- Seals one side of an air cylinder's piston against pressure from the front.
- Mates, measured from the groove's rear wall on the bore's axis: groove 3.5 mm long with a 12 mm root; cylinder bore 18 mm.
- Fitting: it goes on from the front over a 14.5 mm nose.
- Part of the bore's wall is a flexible band, so the surface can give slightly.
- Air at 2 to 8 bar, up to 3 m/s, greased for life, -10 to +60 C.
- Friction matters: all seals and bands together may take 15% of the thrust.
- Two per cylinder, 3,000 a year.

Low friction at 2 bar and a tight seal at 8 bar point to a U-cup: light lips that the air itself presses outward. A plain O-ring would need a fixed squeeze at every pressure.

The lips are 0.85 mm thick at their ends, and thicken to 1 mm or more toward the heel. As moulded they reach 18.6 mm outside and 11.4 mm inside, so each presses by 0.3 mm on bore or root. That also lets the outer lip follow a wall that gives. The heel is 1.2 mm thick. At its rear edge it is 17.6 mm across, 0.2 mm clear of the bore, but its flank widens steadily into the lip and is 17.99 mm across at the heel's front. So the lip does most of the rubbing, but the heel's front has less than 0.01 mm to spare at nominal size, and touches the bore too once air presses on the cup or the piston sits off centre. The cup is 3.1 mm long, which leaves 0.4 mm in the groove for air to get behind the lips.

Nitrile suits grease and this temperature range, and stretches from 11.4 to 14.5 mm, 27%, to pass the nose. The mould parts at the lips' ends, and the flash there is trimmed cleanly, because the outer edge seals.

CAD program (CadQuery, mm):

```python
"""Piston cup. A U-cup with its heel on z = 0; both lips are drawn as far out as they press."""

import cadquery as cq

BORE = 18  # sized to H9 by the extruder, and hard anodised
CUP_ROOT_D = 12
CUP_L, HEEL_T, HEEL_PLAY, LIP_T, LIP_SQUEEZE = 3.1, 1.2, 0.2, 0.85, 0.3

root, bore = CUP_ROOT_D / 2, BORE / 2
inner, outer = root - LIP_SQUEEZE, bore + LIP_SQUEEZE
section = (
    cq.Sketch()
    .polygon([(root, 0), (bore - HEEL_PLAY, 0), (outer, CUP_L), (outer - LIP_T, CUP_L), (bore - HEEL_PLAY - LIP_T, HEEL_T),
              (root + HEEL_PLAY + LIP_T, HEEL_T), (inner + LIP_T, CUP_L), (inner, CUP_L), (root, 0)])
    .vertices(">>Y[1]")
    .fillet(0.5)
    .reset()
)
cup = cq.Workplane("XZ").placeSketch(section).revolve(360, (0, 0, 0), (0, 1, 0))

result = cup
```
